Filter cassettes slide into an air cleaner from a front door, two deep, and are then clamped down. This part guides them along one side; both sides are needed.

Heights are above the steel deck, widths from the cassettes' centreline, lengths from their front face.

- The cassettes' flanges reach out to 279 mm. They lie between 8 and 38 mm high while sliding, and their top sinks to 35.3 when clamped.
- Bearing plates for the clamps stand from 282.5 mm outward. The first begins 6 mm in front of the cassettes.
- A stop bar stands at 1,220 mm, and the front wall 29 mm in front of the cassettes.
- With the cassettes out, a 4 kg clamping bar may rest on the rails. It must never rest there when they are clamped.
- A fitter pushes the cassettes in at arm's length, without seeing the far end.
- 240 a year.

Between flange and bearing plates there are 3.5 mm. A 2 mm sheet on edge uses them well: it leaves 1.5 mm of play for the cassette, and its back touches the plates, to which it is welded.

The rail is 34 mm high. That guides 26 of the flange's 30 mm while it slides, yet stays 1.3 below the clamped flange, so the clamping force goes into the seal and not into the rail.

It runs straight from the stop to 7 mm in front of the cassettes, just past the first bearing plate. There the last 20 mm turn outward by 20 degrees. This widens the entry from 1.5 to about 8 mm a side, so the fitter needn't aim, and the mouth still ends 3 mm short of the front wall.

With no foot or lip, the rail can be turned over to serve the other side. It is laser cut from S235, bent once, welded to the deck and powder coated with it.

The model, in OpenSCAD:

```openscad
// Filter rail. Guides the filters' flanges from the door to the stop; its mouth flares toward +x
// x = 0 is the face toward the cassettes, 280.5 from their centreline; y = 0 lies 668 behind their front face,
// and z = 0 at half the rail's height, 17 above the deck.

$fn = 96;

LIGHT_SHEET = 2;
FILTER_L = 610;
FILTER_FRONT = -668;
FILTER_RAIL_H = 34;
FILTER_RAIL_MOUTH = 20;
FILTER_RAIL_FLARE = 20;
FILTER_STOP_Y = FILTER_FRONT + 2 * FILTER_L;
CAM_BRACKET_T = 6;
CAM_BRACKET_Y = [FILTER_FRONT - 3, FILTER_FRONT + FILTER_L, FILTER_STOP_Y - 3];

function arc(centre, r, from, to) =
    let (steps = ceil($fn * abs(to - from) / 360))
    [for (i = [0:steps])
        let (a = from + (to - from) * i / steps)
        centre + r * [cos(a), sin(a)]];

// The section of sheet t thick, flared at the knee and bent to the inside radius r.
module folded(x, knee, tip, end, flare, t, r) {
    centre = [x + r + t / 2, knee + (r + t / 2) * tan(flare / 2)];
    across = t / 2 * [cos(flare), sin(flare)];
    polygon(concat(
        [[x - t / 2, end]],
        arc(centre, r + t, 180, 180 + flare),
        [tip - across, tip + across],
        arc(centre, r, 180 + flare, 180),
        [[x + t / 2, end]]
    ));
}

x = LIGHT_SHEET / 2;
knee = CAM_BRACKET_Y[0] - CAM_BRACKET_T / 2 - 1;
tip = [x, knee] + FILTER_RAIL_MOUTH * [sin(FILTER_RAIL_FLARE), -cos(FILTER_RAIL_FLARE)];

linear_extrude(height = FILTER_RAIL_H, center = true)
    folded(x, knee, tip, FILTER_STOP_Y, FILTER_RAIL_FLARE, LIGHT_SHEET, LIGHT_SHEET);
```
